- Sits inside a coupling nut under a vacuum chamber. It passes the nut's thrust to the collar of a live copper rod, and keeps rod and nut apart.
- Datum: the rod's axis; z 0 on the collar's lower face, z up.
- Rod: 6 mm, collar 10 mm across, 10 V.
- Nut, earthed: M14 x 1 thread, 12.9 mm inside its crests, through which this part is put in. Its inner floor lies at z -2 and is 2.5 mm thick, with an 8.2 mm hole for the rod.
- A live terminal nut on the rod begins at z -9.
- Thrust: about 0.9 kN, from 2.5 N m on the nut (2.5 / (0.2 x 0.014 m)).
- In air, near 80 °C, 140 °C at worst.
- Needed: 120 a year.

This ring has to insulate and carry thrust at once, in a warm place. PEEK does both; a softer plastic such as PTFE would creep and let the rod come loose. It is turned from rod and faced to length.

The flange is 2 mm thick and 12.6 mm across, which passes the nut's thread with 0.15 mm a side. The thrust goes straight through where the rod's collar and the nut's floor overlap, between 8.2 and 10 mm diameter. That is 26 mm², so 0.9 kN gives 35 MPa, about a third of what PEEK bears at room temperature; its creep at 140 °C is to be tested.

The tail centres the rod: 7.9 mm outside in the nut's 8.2 mm hole, 6.1 mm inside on the 6 mm rod. It reaches z -6, which is 1.5 mm beyond the nut, so that bare rod and earthed brass don't face each other at the hole's edge. That leaves 3 mm to the terminal nut.

The model, in OpenSCAD:

```openscad
// Centring ring. Keeps the rod off the coupling nut, and passes the nut's thrust to the rod's collar.
// Here the collar's lower face, the brief's z 0, lies at z -34; z is up in both.

$fn = 96;

FINE_EDGE = 0.2;
EDGE = 0.3;
FEED_END = -30;
FEED_BORE = 8;
ROD_D = 6;
ROD_COLLAR_T = 2;
RING_FLANGE_D = 12.6;
RING_FLANGE_T = 2;
CENTRING_END = -40;
ROD_COLLAR_Z = FEED_END - RING_FLANGE_T - ROD_COLLAR_T;
COUPLING_FLOOR = ROD_COLLAR_Z - RING_FLANGE_T;
INSULATOR_BORE = ROD_D + 0.1;
eps = 0.01;

// A round length along z, with both edges broken.
module bar(d, z0, z1, edge) {
    r = d / 2;
    rotate_extrude()
        polygon([
            [0, z0], [r - edge, z0], [r, z0 + edge],
            [r, z1 - edge], [r - edge, z1], [0, z1]
        ]);
}

// A hole along z that goes through, with both mouths chamfered.
module sunk(d, z0, z1, edge = EDGE) {
    r = d / 2;
    rotate_extrude()
        polygon([
            [0, z0 - eps], [r + edge, z0 - eps], [r + edge, z0], [r, z0 + edge],
            [r, z1 - edge], [r + edge, z1], [r + edge, z1 + eps], [0, z1 + eps]
        ]);
}

difference() {
    union() {
        bar(RING_FLANGE_D, COUPLING_FLOOR, ROD_COLLAR_Z, FINE_EDGE);
        bar(FEED_BORE - 0.1, CENTRING_END, ROD_COLLAR_Z, EDGE);
    }
    sunk(INSULATOR_BORE, CENTRING_END, ROD_COLLAR_Z, FINE_EDGE);
}
```
